When a robot's encoders lose their count, a fitter turns the tool flange by hand until two marks meet. The flange has its own mark, a notch 1.5 mm wide in its rim, 25 mm from the axis. Design the fixed mark that goes beside it on the wrist's nose.

The seat is a straight channel milled in the painted aluminium nose, parallel to the flange's axis, 16 mm wide and 1.8 mm deep at its edges. On its centre line is an M3 thread, 7 mm from the nose's lower end, where the flange turns. The channel's walls reach 6.5 mm above the thread. The seat lies 31 mm from the flange's axis. A button-head screw, Ø5.7, will hold the piece.

The mark has to be readable to about 1° and stay so under spatter, fume and wiping. Nothing should stand out beyond the channel except the screw's head. There is no load. We need 300 a year.

Reading to 1° at the flange's rim, 25 mm from the axis, means 0.44 mm, so the line must be finer than that. A laser can engrave one 0.4 mm wide and 0.3 mm deep, and cut the piece out in the same set-up. An engraved line also outlasts a printed one when the plate is wiped.

The plate is 1.5 mm DC01 steel, so it lies 0.3 mm below the channel's edges. It measures 15.9 × 11 mm. The 0.05 mm of play on each side lets it drop in and shifts the mark by at most 0.1°. The channel's walls keep it from turning, so one screw is enough.

The hole is Ø3.4, with the lower edge 7 mm below it, level with the nose's end. The line starts at that edge, next to the flange's notch, and is 3.5 mm long. It ends 0.65 mm short of the screw's head and stays visible. The plate's face lies 7.5 mm further out than the flange's rim, so the fitter must look straight at it: from 300 mm away, an eye 15 mm to one side misreads by 0.9°. Zinc plating protects the steel.

CAD program (CadQuery, mm):

```python
"""Nose plate, drawn in its place on the wrist: z is the flange's axis, the nose's lower end is at z = -87, and the engraved face looks toward -y."""

import cadquery as cq

PLAY = 0.05
CLEARANCE = {3: 3.4, 4: 4.5, 5: 5.5, 6: 6.6, 8: 9, 10: 11, 16: 18}

ZERO_TICK = (8, 0.4, 0.3)  # length, width, depth
NOSE_END = -87
NOSE_PLATE = (16, 11, 1.5)
NOSE_TAP = (0, -31, -80)
NOSE_PLATE_LOW, NOSE_TICK = NOSE_END - NOSE_TAP[2], 3.5

(wide, high, thick), (_, width, depth) = NOSE_PLATE, ZERO_TICK
mark = (
    cq.Workplane("XZ", origin=NOSE_TAP)
    .moveTo(0, NOSE_PLATE_LOW + high / 2)
    .rect(wide - 2 * PLAY, high)
    .extrude(thick)
    .edges("|Y")
    .fillet(1)
    .faces("<Y")
    .workplane(origin=NOSE_TAP)
    .hole(CLEARANCE[3])
    .faces("<Y")
    .workplane(origin=NOSE_TAP)
    .moveTo(0, NOSE_PLATE_LOW + NOSE_TICK / 2)
    .rect(width, NOSE_TICK)
    .cutBlind(-depth)
)

result = mark
```
